Along the top of its mouth, a shielded module cage must touch the edge of the switch's front-panel opening. Please design that contact.

It mounts on the front edge of the cage's roof, a 0.25 mm sheet 57 mm wide. Take x 0 at that edge and z 0 on the roof's upper face. The panel's outer face is at x 2.6 and its opening's upper edge at z 0.3. The panel slides on from the front, and the contact must spring back when it comes off. Folded tabs stand on the roof from x 6.6 back. Inside the cage no more than 0.1 mm of height may be lost. Module shoulders stop against the contact's front, pushed by hand with up to 18 N.

Gaps between points of contact: 8 mm at most. Indoor air; 100,000 a year.

With only 0.3 mm between roof and panel, the spring has to be thin. I use spring-temper phosphor bronze foil, 0.05 thick, yield 650 MPa, slit, arched and hemmed in a progressive die.

The strip is 56.3 long with 21 fingers at a pitch of 2.7. The slits of 0.4 are open at the rear, so each finger moves alone and the gaps stay far below 8 mm. The crests stand 0.58 above the roof, and the panel presses them down by 0.28. The tips rest on the roof at x 5.35, free to slide backward and clear of the tabs.

A hem wraps the roof's edge and gives the shoulders a rounded stop. Its inner leg, 0.55 long, takes 0.05 of the bay's height and is where the strip is welded. From the hem the band leaves the roof at 8 degrees, so a finger bends over its whole length and not only behind the slit's end.

The model, in FreeCAD:

```python
"""Top fingers."""

from math import atan2, cos, radians, sin, tan
import FreeCAD as App
import Part
from FreeCAD import Vector

T = 0.25
FOIL = 0.05
FINGER_PITCH, FINGER_SLIT, SLIT_X = 2.7, 0.4, 0.9
FINGER_ROOT = 1.35
FINGER_CREST = 2.6
FINGER_TIP = 5.35
TOP_FINGER_H = 0.6  # the opening leaves 0.3 over the roof
BAND_RISE = 8  # degrees: the band stands off the roof, so that a finger springs all the way from its hem
ROOT_R, CREST_R = 0.3, 1.3
HEM_L = 0.55
TOP_FINGERS = 21


def finger_line(height):
    """The middle of a finger, from where it leaves the hem to its tip."""
    rise, r = radians(BAND_RISE), (T + FOIL) / 2
    x, z = -r * sin(rise), r * cos(rise) - T / 2
    return [(x, z), (FINGER_ROOT, z + (FINGER_ROOT - x) * tan(rise)), (FINGER_CREST, height), (FINGER_TIP, FOIL / 2)]


def finger_side(height, offset):
    """The ends of the lines along one side of a finger, with its two bends between them."""
    line = finger_line(height)
    angles = [atan2(q[1] - p[1], q[0] - p[0]) for p, q in zip(line, line[1:])]
    nodes = [(line[0], angles[0], 0, 0)]
    for i, r in ((1, ROOT_R + FOIL / 2), (2, CREST_R + FOIL / 2)):
        before, after = angles[i - 1], angles[i]
        setback = r * tan(abs(after - before) / 2)
        inward = setback * tan((after - before) / 4)  # from the corner to the middle of the bend
        nodes += [
            (line[i], before, -setback, 0),
            (line[i], (before + after) / 2, 0, inward),
            (line[i], after, setback, 0),
        ]
    nodes.append((line[3], angles[2], 0, 0))
    return [
        Vector(x + s * cos(a) - (offset + d) * sin(a), 0, z + s * sin(a) + (offset + d) * cos(a))
        for (x, z), a, s, d in nodes
    ]


count = TOP_FINGERS
height = TOP_FINGER_H

top = finger_side(height, FOIL / 2)
bottom = finger_side(height, -FOIL / 2)

hem_outside = [Vector(HEM_L, 0, -T - FOIL), Vector(0, 0, -T - FOIL), Vector(-T / 2 - FOIL, 0, -T / 2)]
hem_inside = [Vector(HEM_L, 0, -T), Vector(0, 0, -T), Vector(-T / 2, 0, -T / 2)]

profile = [
    # outside of the hem and top of the finger
    Part.LineSegment(hem_outside[0], hem_outside[1]),
    Part.Arc(hem_outside[1], hem_outside[2], top[0]),
    Part.LineSegment(top[0], top[1]),
    Part.Arc(top[1], top[2], top[3]),
    Part.LineSegment(top[3], top[4]),
    Part.Arc(top[4], top[5], top[6]),
    Part.LineSegment(top[6], top[7]),
    # underside of the finger and inside of the hem
    Part.LineSegment(top[7], bottom[7]),
    Part.LineSegment(bottom[7], bottom[6]),
    Part.Arc(bottom[6], bottom[5], bottom[4]),
    Part.LineSegment(bottom[4], bottom[3]),
    Part.Arc(bottom[3], bottom[2], bottom[1]),
    Part.LineSegment(bottom[1], bottom[0]),
    Part.Arc(bottom[0], hem_inside[2], hem_inside[1]),
    Part.LineSegment(hem_inside[1], hem_inside[0]),
    Part.LineSegment(hem_inside[0], hem_outside[0]),
]
width = count * FINGER_PITCH - FINGER_SLIT
strip = Part.Face(Part.Wire([curve.toShape() for curve in profile])).extrude(Vector(0, width, 0))
strip = strip.translated(Vector(0, -width / 2, 0))

# each slit has a round end at the band and runs out past the tips
r = FINGER_SLIT / 2
a, b = Vector(SLIT_X + r, -r, 0), Vector(SLIT_X + FINGER_TIP, -r, 0)
c, d = Vector(SLIT_X + FINGER_TIP, r, 0), Vector(SLIT_X + r, r, 0)
outline = [
    Part.LineSegment(a, b),
    Part.LineSegment(b, c),
    Part.LineSegment(c, d),
    Part.Arc(d, Vector(SLIT_X, 0, 0), a),
]
slit = Part.Face(Part.Wire([curve.toShape() for curve in outline])).extrude(Vector(0, 0, 2 * height))
slits = [slit.translated(Vector(0, (i - (count - 2) / 2) * FINGER_PITCH, 0)) for i in range(count - 1)]

result = strip.cut(slits)
Part.show(result)
```
